Above each retracting leg of a hexacopter, something must tie the two 1.5 mm frame plates together across their 50 mm gap, so that a 2 g landing's 22 N m, and 15 N m along the skid, do not bend the lower plate alone. With x and y from the frame's centre and heights from the lower plate's upper face, two M3 bolts run through both plates into the leg's bracket at x = ±10.5, y = 122 mm, the upper plate has one more M3 hole at x = 0, y = 122, and a 6 mm cable runs along x = 0 at 30 mm height and is laid before the frame is closed. Screw heads limit the room at y = 143 mm and battery bays leave 31 mm of width; 200 are needed a year.

The block must be stiff in both directions yet drop over a cable that is already laid, so it is a portal, open at the bottom. I mill it from aluminium, its profile from one side; 200 a year would not repay a die.

It fills the full 50 mm, so the long bolts clamp plates and block solid. The 22 N m then become a push and pull of 22 / 0.0515 = 430 N in the plates, which are strong in their own plane.

Each post is 6.4 mm wide, which leaves 1.5 mm beside a 3.4 mm bolt hole. The length of 25 mm, from y = 116 to 141, gives the posts long feet and stops short of the screw heads. The opening is 14.6 mm wide and 41 mm high. Its upper corners have 5.5 mm radii, for stiffness and for the cutter. The 9 mm roof holds an M3 thread, by which the block hangs on the upper plate during assembly.

The model, in CadQuery:

```python
"""Gear block."""

import cadquery as cq

CLEAR = {2: 2.4, 2.5: 2.9, 3: 3.4, 4: 4.5}
FRAME_GAP = 50
RETRACT_X, BLOCK_BOLT_Y, BLOCK_ENDS, BLOCK_POST, BLOCK_ROOF = 10.5, 122, (116, 141), 6.4, 9

BLOCK_BOLTS = [(s * RETRACT_X, 0) for s in (-1, 1)]
BLOCK_SCREWS = [(0, 0)]

# Straddles the loom over a retract bracket and turns a 2 g landing's 22 N m, and 15 N m along the skid, into push and pull in the plates
outer, inner, roof = RETRACT_X + BLOCK_POST / 2, RETRACT_X - BLOCK_POST / 2, FRAME_GAP - BLOCK_ROOF
length = BLOCK_ENDS[1] - BLOCK_ENDS[0]
start = cq.Workplane("XY", origin=(0, BLOCK_ENDS[0], 0))
opening = start.box(2 * inner, length, roof, centered=(True, False, False)).edges("|Y and >Z").fillet(5.5)

result = (
    start.box(2 * outer, length, FRAME_GAP, centered=(True, False, False))
    .cut(opening)
    .faces(">Z")
    .workplane(origin=(0, BLOCK_BOLT_Y, FRAME_GAP))
    .pushPoints(BLOCK_BOLTS)
    .hole(CLEAR[3])
    .pushPoints(BLOCK_SCREWS)
    .hole(3)
)
```
